Design the forearm of a robot arm, from the elbow joint to the first wrist joint. The datum is where the elbow axis crosses the forearm's centre line.

- Elbow: the joint's output spigot, 100 mm across, comes in along the axis. Its end is 37.5 mm from the datum and its root 53.5. Sixteen M4 tapped holes lie at 45; a 3.03 mm notch in its end faces away from the wrist. The joint's housing starts at 54.
- Wrist: its axis is parallel, 389 mm away. Its collar has a 70 mm bore, with the mouth at 333.5 and the floor at 343.5; twelve countersunk M3 × 10 screws at 337.7 through a 4 mm wall; and a 3 mm pin at 340 on the elbow joint's side, reaching in to a radius of 32.8.
- Bands cover both couplings, 116 and 81 mm across.
- An upper arm 116 mm thick passes on the joint's side, its centre line 140 mm from this one.
- Wires and plugs 8 mm across run inside.
- Peak 204 N m at the elbow. Splash-proof. 500 a year.

The wires and the load both turn a right angle at the elbow, so I cast elbow and tube as one piece. That saves a joint just where the moment is highest. A core that bends can't be drawn, so it is sand, and A356 fills the thin walls.

The tube is 68 mm across at the waist with a 4 mm wall. Taking the full 204 N m there gives 204,000/12,200 = 17 MPa, so the wall is set by casting more than by stress. It thickens toward both ends, where metal is machined away.

At the elbow a collar, 112 mm outside and bored to 100, takes the spigot. Sixteen countersunk M4 screws share the torque at 204/(16 × 0.05) = 255 N each. A pressed pin meets the notch.

The wrist end is a 69.98 mm spigot with a 58 mm bore. Its 6 mm wall and the 4 mm collar use up the whole 10 mm screw. An O-ring sits at its root.

CAD program (build123d, mm):

```python
"""Forearm."""

import functools
import math
from collections import namedtuple
from build123d import *

FOREARM = 389
ELBOW_STEP = 140  # the forearm lies this far back from the upper arm, toward axis 1
SNUG = 0.02  # off the diameter of a coupling's spigot, so that the screws draw the collar down on it with little of their force
PRESS = 0.02  # a pressed pin's diameter over that of its seat
GAP = 0.5  # between the end of a collar and the next housing
GROOVE_DEPTH, GROOVE_WIDTH = 0.8, 1.35  # as shares of an O-ring's cord
TUBE_BOSS, TUBE_LIP = 2.5, 1  # the flange's boss for the cable tube, and the lip that the tube stops on
PIN, PIN_SUNK, PIN_SETBACK = 3, 0.2, 2.5  # index pin of every coupling
PIN_SEAT = PIN - PRESS  # reamed H7, so that an m6 pin is 0.012 to 0.028 tight
NOTCH = 3.03
NOTCH_DEPTH = 4.5
TICK, TICK_DEPTH, TICK_ANGLES = 1, 0.3, (90, 270)  # zero marks under the band
CAST_STOCK = 1.5
BOARD = 1.6
RING_THICK, SENSOR, AIR = 1.5, 0.9, 0.4  # encoder rings, the height of their sensors, and the feeler that each ring is set on
READ_GAP = SENSOR + AIR
MOTOR_FLOAT = 0.6
HUB_GAP = 1.5  # from the output hub's end to the drive board, whose shunts lie over it
CLEARANCE = {2: 2.4, 2.5: 2.9, 3: 3.4, 4: 4.5}
SUNK_HEAD = {3: 6.72, 4: 8.96}  # ISO 10642
Screws = namedtuple("Screws", "count d length circle")
Bearing = namedtuple("Bearing", "name bore outside width grams")
Groove = namedtuple("Groove", "mouth floor z0 z1")
WaveSpring = namedtuple("WaveSpring", "strip waves free newtons")  # its force is that at the working height
Plug = namedtuple("Plug", "name length width height mated head")  # the socket's sizes, the height with the plug in, and the plug's own length and width


class Large:
    """Axes 1 to 3. Depths (_z) run from the housing's front face toward its cap."""
    name = "Large"
    radius, front, side, band, wall, cap_wall = 58, 86, 67, 17, 4, 2.5
    # The skin bends round the throat. Each row: throat (x, z), crown (x, z), where it is widest between them, half width, fullness.
    rows = (((58, -86), (-58, -86), 0.5, 58, 2), ((58.1, -76), (-58.9, -50), 0.5, 58.5, 2), ((58.4, -68), (-60, -8), 0.495, 59.3, 2),
            ((59, -64), (-58.6, 27), 0.49, 59.6, 2.05), ((60, -61.6), (-44, 61), 0.5, 59.6, 2.15), ((61.2, -60), (-12, 78), 0.5, 59.4, 2.15),
            ((62.8, -58.9), (24, 73.5), 0.47, 59, 2.05), ((64.8, -58.2), (49, 63), 0.485, 58.4, 2), ((67, -58), (67, 58), 0.5, 58, 2))
    seam_height, seam_slope, seam_lip = 31, 23, 54
    cap_screws = ((-30, 43), (30, 41))
    collar, spigot, spigot_length, rim, skirt = 112, 100, 16, 110, 110.6
    coupling = Screws(16, 4, 12, collar)
    coupling_z, pin = -9, 8
    recess, hub, web_z = 86, 26, -6
    # size 25 hat-type strain wave gear
    gear, rigid_ring, mesh, race, hat = 110, 85, 62, 88, 86
    ring_z, race_z, hat_z = 12, 32, 35
    gear_screws, ring_screws, cam_screws = Screws(12, 4, 35, 102), Screws(16, 4, 16, 77), Screws(4, 3, 10, 25)
    cam_nose, cam_bore, cam_z, front_seal = 40, 32, 1, 50
    ring_seal, hat_seal, spigot_seal, rim_seal, cord = 66, 89, 97, 105, 1.5
    # carrier and motor
    nose, nose_z, shaft_seal, spigot_z, floor_z = 54, 15, 47, 33, 37.5
    pilot, carrier, shoulder_z, shoulder_end, carrier_z = 90, 89, 40, 52, 78
    stator, stator_bore, winding, winding_bore, rotor = 76, 50, 71, 52, 49
    stack_z, stack, overhang, notch = 44, 26, 5, 12
    bearing, bearing_z = Bearing("6806", 30, 42, 7, 24), (28.5, 73.5)
    spring = WaveSpring(0.6, 4, 3.7, 230)
    tube_bearing = Bearing("6703", 17, 23, 4, 4)
    shaft_bore, shaft_shoulder, rotor_seat, flats, shaft_end, shaft_front = 20, 36, 33, 26.5, 26, 6
    seat_z, seat_screws = 85, Screws(3, 3, 12, 82.5)
    brake, brake_length, brake_disc, brake_screws = 68, 16, 54, Screws(3, 3, 16, 61)
    tube_bore, liner_wall, neck = 15, 1.5, 25
    encoder, pole_pairs = (41, 56), 64
    # boards
    pillar, pillar_flats, pillar_circle, pillar_stud, pillars = 3, 5.5, 76, 6, (24, 11, 12)
    board, board_hole, plate, plate_hub, plate_screw, grommet = 86, 16, 1.5, 32, 6, 14
    link_plug, motor_plug = Plug("Micro-Fit 3.0 2x2", 9.7, 7.4, 9.9, 17, (6.9, 8.3)), Plug("Micro-Fit 3.0 2x4", 15.7, 7.4, 9.9, 17, (12.9, 8.3))
    plug_x, motor_y, port_y, plug_circle, axis_angles = 27, -15, (10, 22), 60, (120, 148)
    wire, lead, bundle, riser = 1.8, 2, 4.6, 47.5
    rated, peak, speed, motor_torque, brake_torque, brake_watts = 130, 204, 150, 2, 2, 9.6
    rated_amps, peak_amps = 10, 15
    grams = {"flexspline": 150, "rigid ring": 175, "wave generator": 135, "outer race": 460, "inner race": 390, "stator": 480, "rotor": 185, "brake": 260, "brake disc": 15, "liner": 20}


class Small:
    """Axes 4 to 6."""
    name = "Small"
    radius, front, side, band, wall, cap_wall = 40.5, 63, 47, 9, 3.5, 2
    rows = (((40.5, -63), (-40.5, -63), 0.5, 40.5, 2), ((40.6, -54), (-41.6, -40), 0.5, 41.2, 2), ((40.8, -48.5), (-42.5, -15), 0.49, 42, 2),
            ((41.3, -45.2), (-41.4, 15), 0.49, 42, 2.02), ((42, -43.3), (-31.5, 39), 0.5, 42, 2.13), ((42.9, -42), (-9, 51), 0.5, 41.8, 2.15),
            ((44, -41.2), (16, 49.5), 0.47, 41.4, 2.05), ((45.4, -40.7), (34, 43.5), 0.485, 40.9, 2), ((47, -40.5), (47, 40.5), 0.5, 40.5, 2))
    seam_height, seam_slope, seam_lip = 14, 31, 35
    cap_screws = ((-27, 24.5), (33, 14))
    collar, spigot, spigot_length, rim, skirt = 78, 70, 9, 75, 75.6
    coupling = Screws(12, 3, 10, collar)
    coupling_z, pin = -4.7, 6
    recess, hub, web_z = 58, 37, -2.5
    # size 14 hat-type strain wave gear
    gear, rigid_ring, mesh, race, hat = 70, 50, 36, 54, 53
    ring_z, race_z, hat_z = 8.5, 22, 24.5
    gear_screws, ring_screws, cam_screws = Screws(8, 3, 25, 64), Screws(8, 3, 10, 44), Screws(4, 2, 8, 16)
    cam_nose, cam_bore, cam_z, front_seal = 24, 20.4, 3, 32
    ring_seal, hat_seal, spigot_seal, rim_seal, cord = 37.5, 55.5, 68, 71, 1
    # carrier and motor
    nose, nose_z, shaft_seal, spigot_z, floor_z = 33.5, 10.5, 30, 22.8, 26
    pilot, carrier, shoulder_z, shoulder_end, carrier_z = 59, 58.6, 28.5, 36, 49
    stator, stator_bore, winding, winding_bore, rotor = 50, 31, 46, 33, 30
    stack_z, stack, overhang, notch = 31, 11, 4, 8
    bearing, bearing_z = Bearing("6704", 20, 27, 4, 6), (17, 45.5)
    spring = WaveSpring(0.5, 3, 3.2, 75)
    tube_bearing = Bearing("6700", 10, 15, 4, 2)
    shaft_bore, shaft_shoulder, rotor_seat, flats, shaft_end, shaft_front = 12, 24, 22, 17.5, 17, 6.5
    seat_z, seat_screws = 54, Screws(3, 2, 10, 54.3)
    brake, brake_length, brake_disc, brake_screws = 45, 12, 33, Screws(3, 2, 12, 39)
    tube_bore, liner_wall, neck = 8, 0.5, 18
    encoder, pole_pairs = (20, 34), 32
    # boards
    pillar, pillar_flats, pillar_circle, pillar_stud, pillars = 2.5, 4, 51, 4.5, (20, 11, 6)
    board, board_hole, plate, plate_hub, plate_screw, grommet = 58, 10, 1, 20, 4, 10
    link_plug, motor_plug = Plug("L-Tek 2x2", 8.1, 6, 5.6, 7.5, (5.1, 4)), Plug("L-Tek 2x4", 12.1, 6, 5.6, 7.5, (9.1, 4))
    plug_x, motor_y, port_y, plug_circle, axis_angles = 17, -10.8, (4, 13.5), 40, (110, 145)
    wire, lead, bundle, riser = 1.1, 1.3, 3.2, 32.5
    rated, peak, speed, motor_torque, brake_torque, brake_watts = 14, 34, 180, 0.3, 0.4, 4.8
    rated_amps, peak_amps = 2, 3.6
    grams = {"flexspline": 40, "rigid ring": 40, "wave generator": 35, "outer race": 165, "inner race": 125, "stator": 105, "rotor": 28, "brake": 90, "brake disc": 4, "liner": 2.4}


for j in (Large, Small):  # depths that follow from the others
    j.flange_z = -GAP - j.spigot_length
    j.socket_z = j.flange_z - 1  # floor of the collar's bore
    j.boss_z = j.flange_z - TUBE_BOSS
    j.stack_end = j.stack_z + j.stack
    j.stop_z, j.washer_z = (z + j.bearing.width for z in j.bearing_z)
    j.brake_z = j.seat_z - 1
    j.hub_z = j.brake_z + j.brake_length + 0.5
    j.tube_bearing_z = j.hub_z - j.tube_bearing.width  # under the shaft's thick wall, clear of the hub's set screw
    j.reader_z = j.seat_z + j.pillars[0]
    j.motor_ring_z, j.output_ring_z = j.reader_z - READ_GAP - RING_THICK, j.reader_z + BOARD + READ_GAP  # one on each side of the reader
    j.drive_z = j.reader_z + BOARD + j.pillars[1]
    j.plate_z = j.drive_z + BOARD + j.pillars[2]
    j.motor_hub_z, j.output_hub_end = j.hub_z + MOTOR_FLOAT, j.drive_z - HUB_GAP
    j.shaft_z, j.tube_z = (j.shaft_front, j.motor_ring_z), (j.boss_z + TUBE_LIP, j.output_hub_end - 0.5)
    j.tube = j.tube_bearing.bore
    j.motor_set_z, j.output_set_z = (j.motor_hub_z + j.shaft_z[1]) / 2, j.output_hub_end - 2.8
ELBOW_FACE = ELBOW_STEP - Large.front - Large.band
FOREARM_END = FOREARM - Small.side - Small.band
FOREARM_WALL, ELBOW_WALL = 4, 4.5  # measured in the sections, which lie aslant to the elbow's flanks
FOREARM_RADII = ((112, 36.8), (150, 35), (200, 34), (270, 36.2), (FOREARM_END, Small.radius))
ELBOW_ROWS = (((58, -ELBOW_FACE), (-58, -ELBOW_FACE), 0.5, 58, 2), ((58.3, -36), (-58, -10), 0.5, 58, 2), ((59.2, -34.9), (-52, 20), 0.5, 57, 2.05),
              ((61, -34.1), (-31, 44), 0.5, 55, 2.1), ((63.5, -33.9), (0, 51), 0.5, 52, 2.1), ((67.5, -34.3), (30, 47.5), 0.5, 46.5, 2),
              ((74, -35.2), (56, 42), 0.5, 41.5, 2), ((88, -36.4), (83, 38.6), 0.5, 38.5, 2))


def chamfered(corners):
    """Corners (r, z), or (r, z, chamfer), as plain points."""
    points = []
    for before, corner, after in zip([corners[-1], *corners], corners, [*corners[1:], corners[0]]):
        for other in (before, after) if len(corner) > 2 else (None,):
            share = corner[2] / math.dist(corner[:2], other[:2]) if other else 0
            points.append(tuple(c + (o - c) * share for c, o in zip(corner[:2], other or corner)))
    return points


def half_section(corners):
    return Face(Wire.make_polygon([(r, 0, z) for r, z in chamfered(corners)]))


def round_body(corners):
    return Solid.revolve(half_section(corners), 360, Axis.Z)


def rod(d, z0, z1):
    return Solid.make_cylinder(d / 2, z1 - z0, Plane((0, 0, z0)))


def groove_room(groove):
    """It opens a little past its mouth."""
    mouth = groove.mouth + math.copysign(0.5, groove.mouth - groove.floor)
    return round_body([(groove.floor, groove.z0), (mouth, groove.z0), (mouth, groove.z1), (groove.floor, groove.z1)])


def round_ended(r0, r1, width, z0, z1):
    """A slot along x, with its round end about r0."""
    return Solid.make_box(abs(r1 - r0), width, z1 - z0, Plane((min(r0, r1), -width / 2, z0))).fuse(Pos(r0, 0) * rod(width, z0, z1))


def sunk_hole(d, head, depth):
    """A 90 degree countersink that is `head` across at z = 0."""
    return round_body([(0, 0.1), (head / 2 + 0.1, 0.1), (d / 2, (d - head) / 2), (d / 2, -depth), (0, -depth)])


def spaced(count, start=0.5):
    return [360 * (k + start) / count for k in range(count)]


def polar(radius, angle):
    return radius * math.cos(math.radians(angle)), radius * math.sin(math.radians(angle))


def radial(radius, angles, z):
    """Places on a round face, with z pointing outward."""
    return [Rot(0, 0, a) * Pos(radius, 0, z) * Rot(0, 90, 0) for a in angles]


def coupling_places(j, radius):
    return radial(radius, spaced(j.coupling.count), j.coupling_z)


def pin_place(j):
    return radial(j.collar / 2, [0], j.flange_z + PIN_SETBACK)[0]


def zero_ticks(j):
    """From its round end to its open one: the mark on the housing's front face, and that on the collar's end. They meet when the axis stands at zero."""
    return (j.radius - 1.2, j.skirt / 2 - 1), (j.collar / 2 - 0.7, j.collar / 2 + 1)


def collar_body(j):
    return round_body([(0, -j.band), (j.collar / 2, -j.band), (j.collar / 2, -GAP, 0.3), (0, -GAP)])


def collar_cuts(j):
    """The bore with its lead-in, the seat of the index pin, the screw holes and the zero marks."""
    r, wall = j.spigot / 2, (j.collar - j.spigot) / 2
    bore = round_body([(0, j.socket_z), (r, j.socket_z), (r, -GAP - 0.4), (r + 0.4, -GAP), (r + 0.4, 0), (0, 0)])
    hole = sunk_hole(CLEARANCE[j.coupling.d], SUNK_HEAD[j.coupling.d], wall + 1)
    tick = round_ended(*zero_ticks(j)[1], TICK, -GAP - TICK_DEPTH, 0)
    return [bore, pin_place(j) * rod(PIN_SEAT, -wall - 1, 0.1), *(place * hole for place in coupling_places(j, j.collar / 2)), *(Rot(0, 0, angle) * tick for angle in TICK_ANGLES)]


def spigot_groove(j):
    """At the spigot's root, so that its O-ring passes no hole on the way in."""
    return Groove((j.spigot - SNUG) / 2, j.spigot / 2 - GROOVE_DEPTH * j.cord, -GAP - GROOVE_WIDTH * j.cord, -GAP)


def pin_tip(j):
    return j.collar / 2 - PIN_SUNK - j.pin


def end_notch(j):
    """For the index pin; milled from the spigot's end."""
    return round_ended(pin_tip(j), j.spigot / 2 + 1, NOTCH, j.flange_z - 1, j.flange_z + NOTCH_DEPTH)


def spigot_cuts(j, notch=end_notch):
    """The O-ring's groove, the notch for the index pin, and tapped holes through the spigot's wall."""
    thread = rod(j.coupling.d, (j.recess - j.spigot) / 2 - 2.5, 1)
    return [groove_room(spigot_groove(j)), notch(j), *(place * thread for place in coupling_places(j, j.spigot / 2))]


def link_spigot(j):
    """A link ends like an output flange, with a step that carries the edge of the band."""
    r = (j.spigot - SNUG) / 2
    return round_body([(0, j.flange_z), (r, j.flange_z, 0.8), (r, -GAP), (j.collar / 2, -GAP), (j.collar / 2, 0), (0, 0)])


def outline(way, throat, crown, share, half, fullness):
    """One side of a section of a bend: an ellipse from the throat to the widest line, a fuller curve from there to the crown."""
    inner, outer = Vector(throat[0], 0, throat[1]), Vector(crown[0], 0, crown[1])
    widest, steps, points = inner + (outer - inner) * share, 12, []
    for k in range(steps + 1):
        c, s = polar(1, 180 * k / steps)
        tip, power = (inner, 2) if c > 0 else (outer, fullness)
        points.append(widest + (Vector(0, way * half * s, 0) + (tip - widest) * abs(c)) * (abs(c) ** power + abs(s) ** power) ** (-1 / power))
    start = Vector(0, way * half * math.pi / steps, 0)
    return Edge.make_spline(points, [start, -start], parameters=list(range(steps + 1)), scale=False)


def even(rows, count):
    """Rows at even steps, on curves that pass through the given ones and never overshoot them."""
    flat = [(*r[0], *r[1], *r[2:]) for r in rows]
    steps = [(math.dist(a[:2], b[:2]) + math.dist(a[2:4], b[2:4])) / 2 for a, b in zip(flat, flat[1:])]
    rates = [[(v - u) / h for u, v in zip(a, b)] for a, b, h in zip(flat, flat[1:], steps)]
    slopes = [rates[0], *([2 * p * q / (p + q) if p * q > 0 else 0 for p, q in zip(a, b)] for a, b in zip(rates, rates[1:])), rates[-1]]
    out = []
    for i in range(count):
        s, k = i * sum(steps) / (count - 1), 0
        while k < len(steps) - 1 and s > steps[k]:
            s, k = s - steps[k], k + 1
        t, h = s / steps[k], steps[k]
        r = [(1 + 2 * t) * (1 - t) ** 2 * a + t * (1 - t) ** 2 * h * p + t * t * (3 - 2 * t) * b + t * t * (t - 1) * h * q
             for a, b, p, q in zip(flat[k], flat[k + 1], slopes[k], slopes[k + 1])]
        out.append((r[:2], r[2:4], *r[4:]))
    return out


def inset(rows, wall):
    """The rows of the room that lies one wall inside."""
    def moved(k, side):
        (x0, z0), (x1, z1) = rows[max(k - 1, 0)][side], rows[min(k + 1, len(rows) - 1)][side]
        share = (2 * side - 1) * wall / math.hypot(x1 - x0, z1 - z0)
        return rows[k][side][0] + (z1 - z0) * share, rows[k][side][1] - (x1 - x0) * share
    return [(moved(k, 0), moved(k, 1), row[2], row[3] - wall, row[4]) for k, row in enumerate(rows)]


def lofted(rows):
    """Left and right are lofted apart, so that the sections can't twist in the bend."""
    sides = [[outline(way, *row) for row in rows] for way in (1, -1)]
    flanks = [Shell.make_loft([Wire([edge]) for edge in side]).face() for side in sides]
    ends = [Face(Wire([side[k] for side in sides])) for k in (0, -1)]
    return Solid(Shell([*flanks, *ends])).fix()


def tube_rows(radii):
    return [((x, -r), (x, r), 0.5, r, 2) for x, r in radii]


def port(j):
    """Where the next joint's front face lies, seen from a housing."""
    return Pos(j.side + j.band, 0, 0) * Rot(0, 90, 0)


ELBOW_COLLAR = Pos(0, 0, Large.front - ELBOW_STEP) * Rot(0, 180, 0)
WRIST_SPIGOT = Pos(FOREARM, 0, 0) * Rot(0, 0, 180) * port(Small)


def forearm_rows():
    """Along x from axis 3; the elbow opens toward -z."""
    return even([*ELBOW_ROWS, *tube_rows(FOREARM_RADII)], 30)


@functools.cache
def forearm_skin():
    return lofted(forearm_rows())


@functools.cache
def forearm_room():
    """One core from the elbow's collar to the wrist's spigot. It follows the skin's own sections, and the wall thickens toward both ends."""
    mouth, exit_ = Large.spigot / 2 - CAST_STOCK, Small.recess / 2
    collar = [((mouth, -z), (-mouth, -z), 0.5, mouth, 2) for z in (ELBOW_FACE + 45, ELBOW_FACE + 20, ELBOW_FACE + 1)]
    elbow, tube = inset(forearm_rows(), ELBOW_WALL)[2:9], inset(forearm_rows(), FOREARM_WALL)[9:-4]
    throat = [((50, -33), (-52, -13), 0.5, 52, 2), ((54, -31), *elbow[0][1:])]
    wrist = tube_rows(((FOREARM_END - 34, 33.5), (FOREARM_END - 18, 32), (FOREARM_END - 3, exit_), (FOREARM_END + 12, exit_), (FOREARM_END + 27, exit_)))
    return lofted(even([*collar, *throat, *elbow[1:], *tube, *wrist], 44))


with BuildPart() as forearm:
    add(forearm_skin())
    add([ELBOW_COLLAR * collar_body(Large), WRIST_SPIGOT * link_spigot(Small)])
    add(forearm_room(), mode=Mode.SUBTRACT)
    add([*(ELBOW_COLLAR * cut for cut in collar_cuts(Large)), *(WRIST_SPIGOT * cut for cut in spigot_cuts(Small))], mode=Mode.SUBTRACT)

result = forearm.part
```
